Behind each thigh of a toy robot, a link keeps the foot parallel to the pelvis. It works between two fixed pins. Heights are from the lower pin, depths from the line through both pins.

- Pins: 5.6 mm in diameter, parallel, 51 mm apart. They are ABS, moulded on the pelvis and the lower leg.
- Motion: the link rocks 15° each way on both pins, once or twice a second. Sloppy joints make the toy wobble, so play must be small.
- Load: 160 N, push or pull, when a child shoves the foot.
- Room: 6 mm wide everywhere. Between 19 and 39 mm up it runs inside the thigh, with 2 mm free behind the pin line and 6 mm ahead, or 9 mm ahead over the middle 4 mm of the width.
- No lubrication after assembly.
- Needed: 200,000 a year, one piece for both legs.

Push is the hard case, since a thin rod buckles. Acetal runs dry on the pins and is tough, and one moulding gives both eyes.

The eyes are 8.6 mm across and 5.6 mm wide, with 5.8 mm bores: 0.2 mm of play. The shaft between them is 3.8 × 5.6 mm and bows 1.6 mm forward of the pin line.

A plain shaft would buckle at about 260 N. At 160 N its bow would already grow until the stress reached some 56 MPa, close to what acetal can take. A rib 1.6 mm thick therefore runs along the front, 3.5 mm proud of the shaft, where the thigh has room. It raises the buckling load in that direction to about 900 N and brings the stress down to about 20 MPa.

The rod is symmetrical about its middle plane. The mould parts there, and the same rod fits left and right.

The model, in FreeCAD:

```python
"""Leg rod, where it stands in the robot: x runs along the pins, -y is forward and z is up. The lower pin is at y = 12, z = 93."""

import math
import FreeCAD as App
import Part
from FreeCAD import Vector

DRAFT = 1
LINK_PLAY = 0.2  # between pin and bore, on the diameter
KNEE_Z, HIP_Z = 93, 144
ROD_Y = 12  # the leg rod's eyes, behind hip and knee
ROD_EYE_R, ROD_PIN_D, ROD_W = 4.3, 5.6, 5.6
ROD_RIB = [(ROD_Y, KNEE_Z + 6), (ROD_Y - 7, KNEE_Z + 19, 6), (ROD_Y - 7, HIP_Z - 12, 6), (ROD_Y - 3, HIP_Z - 1), (ROD_Y - 1, HIP_Z - 1)]
ROD_RIB_T = 1.6  # the rib lies inside the thigh, and keeps the bowed rod from buckling

X = Vector(1, 0, 0)


def lean(length, angle=DRAFT):
    return abs(length) * math.tan(math.radians(angle))


def inset(points, depth):
    """An outline moved inward by one depth. A corner is (y, z) or, if convex, (y, z, radius)."""
    flat = [Vector(0, p[0], p[1]) for p in points]
    sense = 1 if sum(a.cross(b).x for a, b in zip(flat, flat[1:] + flat[:1])) > 0 else -1
    moved = []
    for i, p in enumerate(flat):
        before = (p - flat[i - 1]).normalize()
        after = (flat[(i + 1) % len(flat)] - p).normalize()
        q = p + (X * sense).cross(before + after) * (depth / (1 + before.dot(after)))
        radius = points[i][2] if len(points[i]) > 2 else 0
        moved.append((q.y, q.z, radius and radius - depth))
    return moved


def stroke(line, width):
    """The outline of a band along an open line."""
    flat = [Vector(0, y, z) for y, z in line]
    ways = [(b - a).normalize() for a, b in zip(flat, flat[1:])]
    across = [X.cross(a + b) * (width / 2 / (1 + a.dot(b))) for a, b in zip(ways[:1] + ways, ways + ways[-1:])]
    left = [p + n for p, n in zip(flat, across)]
    right = [p - n for p, n in zip(flat, across)]
    return [(q.y, q.z) for q in left + right[::-1]]


def outline(points, x):
    """The closed wire of an outline, with its corners rounded."""
    flat, corners = [Vector(x, p[0], p[1]) for p in points], []
    for i, p in enumerate(flat):
        radius = points[i][2] if len(points[i]) > 2 else 0
        if not radius:
            corners.append([p])
            continue
        a = (flat[i - 1] - p).normalize()
        b = (flat[(i + 1) % len(flat)] - p).normalize()
        half = math.acos(max(-1, min(1, a.dot(b)))) / 2
        corners.append([
            p + a * (radius / math.tan(half)),
            p + (a + b).normalize() * (radius / math.sin(half) - radius),
            p + b * (radius / math.tan(half)),
        ])
    edges = []
    for this, following in zip(corners, corners[1:] + corners[:1]):
        if len(this) > 1:
            edges.append(Part.Arc(*this).toShape())
        edges.append(Part.LineSegment(this[-1], following[0]).toShape())
    return Part.Wire(edges)


def prism(points, end):
    """An outline, at its true size at x = 0, extruded to end. It narrows by the draft."""
    return Part.makeLoft([outline(points, 0), outline(inset(points, lean(end)), end)], True, True)


def make_leg_rod():
    bow = [(ROD_Y + 0.8, KNEE_Z + 2), (ROD_Y - 0.2, KNEE_Z + 12), (ROD_Y - 1.6, KNEE_Z + 19), (ROD_Y - 1.6, HIP_Z - 12), (ROD_Y - 0.6, HIP_Z - 2)]
    band = prism(stroke(bow, 3.8), ROD_W / 2)
    rib = prism(ROD_RIB, ROD_RIB_T / 2)
    eyes = [Part.makeCone(ROD_EYE_R, ROD_EYE_R - lean(ROD_W / 2), ROD_W / 2, Vector(0, ROD_Y, z), X) for z in (KNEE_Z, HIP_Z)]
    half = band.multiFuse([rib] + eyes).removeSplitter()
    rod = half.fuse(half.mirror(Vector(0, 0, 0), X)).removeSplitter()
    bores = [Part.makeCylinder((ROD_PIN_D + LINK_PLAY) / 2, 2 * ROD_W, Vector(-ROD_W, ROD_Y, z), X) for z in (KNEE_Z, HIP_Z)]
    return rod.cut(bores).removeSplitter()


result = make_leg_rod()
Part.show(result)
```
